Design the steel sheet from which a servo motor's rotor core is stacked: two packs of 30 mm, end to end.

- Shaft: seat 24.04 mm, pressed; key 8 mm wide, 3.3 mm deep in the core.
- Magnets: eight round each pack, glued on; arcs of 39°, inside diameter 54.1 mm, 3 mm thick. They must be spaced evenly without a jig.
- The stator has 24 slots. The second pack's poles must stand 7.5° from the first's, against cogging, with one key through both.
- One sheet design for both packs.
- Packs must hold together before pressing.
- End rings have a recess 42 mm across and 0.4 mm deep for anything that stands proud.
- Low inertia counts; peak torque is 12 N m.
- Volume: 1.2 million a year.

The 7.5° step between packs could take two sheet designs or two keyways. Instead the poles stand 3.75° off the single keyway. Turning the second pack over puts them 3.75° off the other way, and the step appears by itself.

The sheets are 0.5 mm M400-50A from a progressive die. Four half-sheared pegs, 2.5 mm across and 0.25 mm high, lock each sheet into the next, so packs leave the die whole. They lie at 18 mm radius, inside the end rings' recess.

The outside is 54 mm, which leaves 0.05 mm for glue. Eight ribs, 2.6 mm wide and 0.8 mm high, stand in the 6° gaps between magnets and space them with about 0.1 mm of play each side.

Eight 6 mm holes at 20 mm radius remove about 100 g from the core, or 0.4 kg cm² of inertia, and still leave 4 mm of steel outside and 5 mm inside them for the flux.

CAD program (build123d, mm):

```python
"""Rotor lamination. Its poles stand half the skew off the keyway, so that the second pack, turned over, is skewed against the first."""

import math
from build123d import *

SHEET = 0.5
SLOTS = 24
SLOT_HALF = 180 / SLOTS
POLES = 8
ROTOR_CORE_D = 54
SKEW = SLOT_HALF  # between the two rows of magnets, against cogging
POLE_RIB, POLE_RIB_W = 0.8, 2.6
LIGHT_HOLE, LIGHT_HOLE_R = 6, 20
LOCKS, LOCK_R, LOCK_D, LOCK_H = 4, 18, 2.5, 0.25  # half-sheared pegs, which interlock the laminations in the die
CORE_SEAT = 24
CORE_KEY = (8, 7, 56, 4, 3.3)  # DIN 6885 A: width, height, length, depth in shaft and in hub
CORE_KEY_PLAY = 0.07  # D10 in the laminations


def polar(radius, angle):
    return radius * math.cos(math.radians(angle)), radius * math.sin(math.radians(angle))


UP = (Align.CENTER, Align.CENTER, Align.MIN)
LOCK_PLACES = [polar(LOCK_R, 360 / LOCKS * (k + 0.5)) for k in range(LOCKS)]

wide, _, _, _, deep = CORE_KEY
with BuildPart() as lamination:
    with BuildSketch():
        Circle(ROTOR_CORE_D / 2)
        with PolarLocations(ROTOR_CORE_D / 2, POLES, start_angle=(SKEW + 360 / POLES) / 2):  # ribs that space the magnets
            RectangleRounded(2 * POLE_RIB, POLE_RIB_W, 0.3)
        with PolarLocations(LIGHT_HOLE_R, POLES, start_angle=180 / POLES):
            Circle(LIGHT_HOLE / 2, mode=Mode.SUBTRACT)
        Circle(CORE_SEAT / 2, mode=Mode.SUBTRACT)
        RectangleRounded(wide + CORE_KEY_PLAY, CORE_SEAT / 2 + deep, 0.3, align=(Align.CENTER, Align.MIN), mode=Mode.SUBTRACT)
    extrude(amount=SHEET)
    with Locations(*LOCK_PLACES):
        Cylinder(LOCK_D / 2, SHEET + LOCK_H, align=UP)
        Cylinder(LOCK_D / 2, LOCK_H, align=UP, mode=Mode.SUBTRACT)

result = lamination.part
```
